Each of a floor robot's two side brushes hangs under its own upright motor, in line with it. You design the upper half of the gearbox between them, 60,000 a year.

Datum: the brush's axis at the motor's face, z down, x pointing between the two gear clusters. The motor has a 6.4 mm spigot and M2.5 threads at radius 8.5, at 120 and 300 degrees; the screws' heads are 5 mm wide. Its pinion ends at z 5.2. The clusters turn on 2 mm steel pins at (14.0, 8.1) and (14.0, -8.1), with upper faces at z 2.3 and 5.6 and a tip radius of 13. The output gear, also of tip radius 13, lies on the main axis with its upper face at z 10.3.

Clicking a brush on pushes that gear up with 15 N, and it must not reach the gears above it. The nearest is the small pinion of the cluster at (14.0, 8.1), which ends at z 9.5 and overlaps its rim. The lower half meets yours at z 7.5. Screws of 2.6 mm come from above at (31.4, 0) and (-1.6, ±19.1), through both halves.

The awkward load is the 15 N push, since the output gear has only other gears above it, the nearest 0.8 mm away. A curved rib takes it: radius 5 to 6.6 mm, rising from the floor to 0.1 mm short of the gear. It runs from 150 to 260 degrees. The cluster wheels come within 3.2 mm of the axis on the other side, and starting at 150 degrees clears the motor screw's head at 120.

The case is moulded in ABS with 1.7 mm walls. Three round lobes leave 0.8 mm beyond the gear tips. Each pin is pressed into a blind 1.97 mm seat, so that it cannot come out upward, in a boss that stops 0.2 mm short of its cluster.

The floor has a 6.5 mm hole to centre the motor's spigot and two for its screws. Three ears have 2.9 mm clearance holes, so the screws that hold the gearbox down also clamp its halves.

The part in build123d (millimetres):

```python
"""Side gear case."""

from math import acos, atan2, cos, degrees, dist, radians, sin, sqrt, tan
from build123d import *

WALL, LEAST_DRAFT = 2, 0.55
ROOT_R = WALL / 4
PILOT, CLEAR, BOSS = {2.2: 1.75, 2.6: 2.1}, {2.2: 2.4, 2.6: 2.9}, {2.2: 4.6, 2.6: 5.4}
MODULE = 0.6
SHIFT = 0.3
PINION = 12
WHEEL_TEETH = 42
ROLLER_MODULE, ROLLER_TEETH = 0.8, (12, 48, 14, 26)
CASE_WALL = 1.7
CASE_SPLIT = 7.5
TIP_ROOM = 0.8
CLUSTER_Z, STAGE_STEP, GEAR_W, PINION_W = 2.3, 3.3, 2.8, 4.4
PIN_SEAT = 1.97
PIN_FLOOR = 0.5
MOTOR_SCREWS = 17
ROLLER_MOTOR_SCREWS = 16
ROLLER = (-13, 20)
ROLLER_MOTOR = (-41, 47.5)


def slope(angle):
    return tan(radians(angle))


def polar(r, angle, centre=(0, 0)):
    return centre[0] + r * cos(radians(angle)), centre[1] + r * sin(radians(angle))


def heading(a, b):
    return degrees(atan2(b[1] - a[1], b[0] - a[0]))


def rect(x0, x1, y0, y1, r=0):
    return [(x0, y0, r), (x1, y0, r), (x1, y1, r), (x0, y1, r)]


def outline(points, inset=0.0, z=0.0):
    """A polygon of corners (x, y) or (x, y, radius), set in by inset."""
    spots = [Vector(p[0], p[1], z) for p in points]
    way = 1 if sum(a.cross(b).Z for a, b in zip(spots, spots[1:] + spots[:1])) > 0 else -1
    corners = []
    for k, spot in enumerate(spots):
        before, after = (spot - spots[k - 1]).normalized(), (spots[(k + 1) % len(spots)] - spot).normalized()
        corner = spot + Vector(0, 0, way).cross(before + after) * (inset / (1 + before.dot(after)))
        if len(points[k]) < 3 or not points[k][2]:
            corners.append([corner])
            continue
        r = max(points[k][2] - inset * (1 if before.cross(after).Z * way > 0 else -1), 0.3)
        half = acos(before.dot(after)) / 2
        corners.append([corner - before * r * tan(half), corner + (after - before).normalized() * r * (1 / cos(half) - 1), corner + after * r * tan(half)])
    edges = []
    for this, following in zip(corners, corners[1:] + corners[:1]):
        edges += [Edge.make_three_point_arc(*this)] if len(this) == 3 else []
        edges.append(Edge.make_line(this[-1], following[0]))
    return Wire(edges)


def slab(points, z0, z1, draft=0.7, inset=0.0):
    """That outline from z0 to z1, narrowing by the draft on its way."""
    if not draft:
        return Solid.extrude(Face(outline(points, inset, z0)), (0, 0, z1 - z0))
    return Solid.make_loft([outline(points, inset, z0), outline(points, inset + abs(z1 - z0) * slope(draft), z1)], ruled=True)


def box(x0, x1, y0, y1, z0, z1):
    return slab(rect(x0, x1, y0, y1), z0, z1, 0)


def peg(at, d, z0, z1, draft=0.7):
    """Diameter d at z0, narrowing by the draft toward z1."""
    base, height = Plane((at[0], at[1], z0), (1, 0, 0), (0, 0, z1 - z0)), abs(z1 - z0)
    return Solid.make_cone(d / 2, d / 2 - height * slope(draft), height, base) if draft else Solid.make_cylinder(d / 2, height, base)


def bore(at, d, z0, z1):
    return peg(at, d, z0, z1, 0)


def pilot(at, size, mouth, end):
    """The cored hole for a thread-forming screw of that size."""
    return peg(at, PILOT[size] + 0.08, mouth, end, LEAST_DRAFT)


def lead_in(at, d, mouth, way, size=0.3):
    """The chamfer at the mouth of a hole of diameter d that runs that way along z."""
    return peg(at, d + 2 * size, mouth, mouth + way * (size + 0.1), 45)


def turned(points, start=0, sweep=360):
    """A profile of (r, z) revolved about z; a point (r, z, "arc") is the middle of an arc."""
    spots, edges = [Vector(p[0], 0, p[1]) for p in points], []
    for k, spot in enumerate(spots):
        if len(points[k]) == 3:
            edges.append(Edge.make_three_point_arc(spots[k - 1], spot, spots[(k + 1) % len(spots)]))
        elif len(points[(k + 1) % len(spots)]) == 2:
            edges.append(Edge.make_line(spot, spots[(k + 1) % len(spots)]))
    return Solid.revolve(Face(Wire(edges).rotate(Axis.Z, start)), sweep, Axis.Z)


def level_edges(shape, z):
    return shape.edges().filter_by(lambda edge: all(abs(edge.position_at(t).Z - z) < 0.01 for t in (0, 0.5, 1)))


def rounded(shape, r, z):
    """A filled shape with its edges on that level rounded."""
    return shape.fillet(r, level_edges(shape, z))


def roots(shape, z, way=1):
    """The inside corners where walls, ribs and bosses rise (way 1) or hang (way -1) from the flat face on that level."""
    flat = {edge for face in shape.faces().filter_by(Axis.Z) if face.normal_at().Z * way > 0 for edge in level_edges(face, z)}
    return ShapeList(edge for face in shape.faces() for edge in face.edges()
                     if edge in flat and (face.center().Z - z) * way > 0.01 and abs(face.normal_at(edge.position_at(0.5)).Z) < 0.7)


def rooted(shape, z, way=1, r=ROOT_R):
    """A wall, rib or boss with a round where it leaves the flat face on that level; its foot lies within that face's wall."""
    low, high = shape.bounding_box().min, shape.bounding_box().max
    footed = shape + box(low.X - 2 * r, high.X + 2 * r, low.Y - 2 * r, high.Y + 2 * r, z - way * 0.2, z)
    return footed.fillet(r, roots(footed, z, way))


CUT = Mode.SUBTRACT


def side_ears():
    return [polar(22, a, (centres(MODULE, PINION, WHEEL_TEETH) / sqrt(3), 0)) for a in (0, 120, 240)]


def centres(module, a, b):
    return module * (a + b) / 2


def tip_r(module, teeth, shift):
    return module * (teeth / 2 + 1 + shift)


def between(a, b, from_a, from_b):
    """The place at those distances from a and b, to the left of the line from a to b."""
    span = dist(a, b)
    return polar(from_a, heading(a, b) + degrees(acos((from_a**2 + span**2 - from_b**2) / (2 * from_a * span))), a)


STAGE = centres(MODULE, PINION, WHEEL_TEETH)
LOBE_R = tip_r(MODULE, WHEEL_TEETH, -SHIFT) + TIP_ROOM + CASE_WALL
OUTPUT_Z = (CLUSTER_Z + 2 * STAGE_STEP, CLUSTER_Z + STAGE_STEP + GEAR_W + PINION_W)
SIDE_SHAFTS = [(0, 0), polar(STAGE, 30), polar(STAGE, -30), (0, 0)]
SIDE_LOBES = [(at, LOBE_R) for at in SIDE_SHAFTS[:3]]
ROLLER_STAGES = [ROLLER_TEETH[:2], ROLLER_TEETH[2:]]
ROLLER_MOTOR_AT = (ROLLER_MOTOR[0] - ROLLER[0], ROLLER[1] - ROLLER_MOTOR[1])
ROLLER_SHAFTS = [ROLLER_MOTOR_AT, between((0, 0), ROLLER_MOTOR_AT, centres(ROLLER_MODULE, *ROLLER_STAGES[1]), centres(ROLLER_MODULE, *ROLLER_STAGES[0])), (0, 0)]


def motor_holes(shafts):
    return [polar((ROLLER_MOTOR_SCREWS if shafts == ROLLER_SHAFTS else MOTOR_SCREWS) / 2, heading(*shafts[:2]) + turn, shafts[0]) for turn in (90, -90)]


def ear(at, lobes, z0, z1):
    """A flat ear from that screw to the nearest lobe."""
    centre = min(lobes, key=lambda lobe: dist(at, lobe[0]) - lobe[1])[0]
    return Pos(*at) * Rot(0, 0, heading(at, centre)) * slab([(-3.2, -3.2, 3.1), (8, -3.2), (8, 3.2), (-3.2, 3.2, 3.1)], z0, z1, 0)


def hollow(lobes, floor):
    return [rounded(peg(at, 2 * (r - CASE_WALL), CASE_SPLIT, floor, 0.6), CASE_WALL / 2, floor) for at, r in lobes]


def pin_boss(at, floor, top):
    """Stands on the floor of a gearbox, with a rounded root."""
    return rooted(peg(at, 4.8, floor, top), floor, 1 if top > floor else -1, min(ROOT_R, 0.8 * abs(top - floor)))


def gear_case(lobes, shafts, bosses=(), feet=(), pin_seats=(), extras=()):
    """The motor's half of a gearbox: bosses take the lid's screws, feet let a screw through. Blind seats here and in the lid shut the pins in."""
    with BuildPart() as case:
        add([peg(at, 2 * r, CASE_SPLIT, 0, 0.6) for at, r in lobes] + list(extras))
        add([ear(at, lobes, CASE_SPLIT, CASE_SPLIT - 2) for at in (*bosses, *feet)])
        for at in bosses:
            centre = min(lobes, key=lambda lobe: dist(at, lobe[0]) - lobe[1])[0]
            add([peg(at, BOSS[2.2], CASE_SPLIT, 0), Pos(*at) * Rot(0, 0, heading(at, centre)) * slab(rect(0, 8, -1.3, 1.3), CASE_SPLIT, 0)])
        add(hollow(lobes, CASE_WALL), mode=CUT)
        add([pin_boss(at, CASE_WALL, top) for at, top in pin_seats])
        add([bore(at, PIN_SEAT, PIN_FLOOR, 8) for at, _ in pin_seats] + [pilot(at, 2.2, CASE_SPLIT, 0) for at in bosses] + [bore(at, CLEAR[2.6], 0, 8)
            for at in feet]
            + [bore(at, 2.7, -0.5, 2) for at in motor_holes(shafts)], mode=CUT)
        add([lead_in(at, PIN_SEAT, top, -1) for at, top in pin_seats], mode=CUT)
    return case.part


def cluster_seats(shafts):
    """Thrust faces of the two clusters: in the case, and in the lid."""
    lows = [CLUSTER_Z, CLUSTER_Z + STAGE_STEP]
    return [(at, z - 0.2) for at, z in zip(shafts[1:3], lows)], [(at, z + GEAR_W + PINION_W + 0.2) for at, z in zip(shafts[1:3], lows)]


BRUSH_GEAR_Z, THRUST_RIB = OUTPUT_Z[1] - 2.5, (5, 6.6, 150, 110)  # the rib's radii, start and sweep

(inner, outer, start, sweep), top = THRUST_RIB, BRUSH_GEAR_Z - 0.1
with BuildPart() as case:
    add(gear_case(SIDE_LOBES, SIDE_SHAFTS, feet=side_ears(), pin_seats=cluster_seats(SIDE_SHAFTS)[0]))
    add(bore((0, 0), 6.5, -1, 2), mode=CUT)
    add(turned([(inner - 0.1, 1), (outer + 0.1, 1), (outer, top), (inner, top)]) & slab([(0, 0), *(polar(20, start + k * sweep / 2) for k in range(3))], 1, top))
    fillet(roots(case.part, CASE_WALL).filter_by(lambda edge: edge.position_at(0.5).length < outer + 1), ROOT_R)

result = case.part
```
